A drive module that swivels under a steel cross-plate must be stopped at 90° each way, when a lug on it meets a rubber buffer. The buffer is 25 mm across with an M6 stud 8 mm long; its axis must lie 59.5 mm below the plate's underside and 132 mm to the side of the swivel axis, and this part holds it there. If the wheels drive on against the stop at their peak of 32 Nm each, on 150 mm wheels 300 mm apart, the buffer takes 970 N; 80 are needed a year.

The part is a short cantilever, welded to the plate at its top edge. The push bends its root with 970 N x 59.5 mm = 58 Nm.

A tab of S235, 32 mm wide and 12 mm thick, has a modulus of 768 mm³ there, so the stress is 75 N/mm². That leaves a reserve for the knock when the lug arrives at speed.

The thickness also takes the whole 8 mm stud in an M6 thread, with nothing standing out at the back and no nut to fit. The tab is 80 mm long, so it ends 20.5 mm below the buffer's axis and backs the rubber all round. Its lower corners are rounded to 6 mm.

It is laser-cut flat, and the threaded hole is drilled afterwards. Left and right are the same piece.

The model, in CadQuery:

```python
"""Stop tab, drawn lying flat: y points up, with y = 0 at the plate's underside; x = 0 is the buffer's axis, 132 from the swivel axis."""

import cadquery as cq

BRIDGE_Z = 295
CARRIER_Z = 145
CARRIER_T = 8
SPRING_FITTED = 70
SLEEVE_FLANGE = 5
CARRIER_TOP = CARRIER_Z + CARRIER_T
YOKE_Z = CARRIER_TOP + SPRING_FITTED + SLEEVE_FLANGE
YOKE_T = 15
STOP_TAB = (32, 80, 12)


width, height, thickness = STOP_TAB

result = (
    cq.Workplane("XY")
    .center(0, -height / 2)
    .rect(width, height)
    .extrude(thickness)
    .edges("|Z and <Y")
    .fillet(6)
    .faces(">Z")
    .workplane(origin=(0, YOKE_Z + YOKE_T / 2 - BRIDGE_Z, 0))
    .hole(6)
)
```
